If a valve's stem weeps, the user tightens this part with an open-ended spanner, with the handle still on. It surrounds an 8.5 mm stem and presses on soft packing whose top is 18.6 mm above the valve's axis when new, in a box 10.8 mm across that ends at 19.5. Above the box the housing has a 12.2 mm undercut to 21.5, then an M12 x 1 internal thread to its top face at 25; the handle's underside is at 30.5, and its tab sweeps past at 10.35 mm from the stem's axis. Outdoor use, 50,000 a year.

Take-up in place needs a head that can be reached and travel left over. This is a hollow screw in 304, turned from 13 mm hexagon bar.

With new packing, the underside of the head stands about 1.4 mm above the housing, which is the reserve for tightening. The head is 2.3 mm high and ends 1.8 mm below the handle. Its corners reach 7.5 mm from the axis, inside the tab's sweep.

The plain nose is 10.7 mm across, 0.05 mm a side in the box, so the packing cannot squeeze past. It is 2.4 mm long: even with the head down on the housing, the thread starts at 19.6, just above the box. The 8.7 mm bore clears the stem by 0.1 mm a side.

About three turns of thread engage, and a 1.5 mm relief under the head lets it screw right down.

CAD program (FreeCAD, mm):

```python
"""Gland nut, standing on its nose: z = 0 is where it meets the packing, 18.6 mm above the valve's axis when new."""

from math import cos, radians, sin, sqrt, tan
import FreeCAD as App
import Part
from FreeCAD import Vector

RELIEF_W = 1.5
GLAND_AF = 13
GLAND_HEAD = 2.3
GLAND_D = 12
HEX_LAND = 0.1
GLAND_L, GLAND_NOSE, GLAND_CORE, GLAND_BORE = 7.8, 2.4, 10.7, 8.7  # its nose shuts the packing box


def turned(profile):
    """A solid of revolution about Z from the (radius, z) points of its half section."""
    points = [Vector(r, 0, z) for r, z in profile]
    face = Part.Face(Part.makePolygon(points + points[:1]))
    return face.revolve(Vector(0, 0, 0), Vector(0, 0, 1), 360)


def hexagon_head(across_flats, height):
    """A hexagon standing on z = 0, its corners chamfered at 30 degrees on top."""
    face, corner = across_flats / 2 - HEX_LAND, across_flats / sqrt(3) + HEX_LAND
    drop = (corner - face) * tan(radians(30))
    envelope = turned([(0, 0), (corner, 0), (corner, height - drop), (face, height), (0, height)])
    radius = across_flats / sqrt(3)
    points = [Vector(radius * cos(radians(a)), radius * sin(radians(a)), 0) for a in range(0, 360, 60)]
    hexagon = Part.Face(Part.makePolygon(points + points[:1]))
    return hexagon.extrude(Vector(0, 0, height)).common(envelope)


crest, core, relief = GLAND_D / 2, GLAND_CORE / 2, GLAND_L - RELIEF_W
shank = turned([(0, 0), (core, 0), (core, GLAND_NOSE), (crest, GLAND_NOSE + crest - core), (crest, relief), (core, relief),
                (core, GLAND_L), (0, GLAND_L)])
head = hexagon_head(GLAND_AF, GLAND_HEAD).translated(Vector(0, 0, GLAND_L))
bore = Part.makeCylinder(GLAND_BORE / 2, GLAND_L + GLAND_HEAD + 2, Vector(0, 0, -1))
result = shank.fuse(head).cut(bore).removeSplitter()
Part.show(result)
```
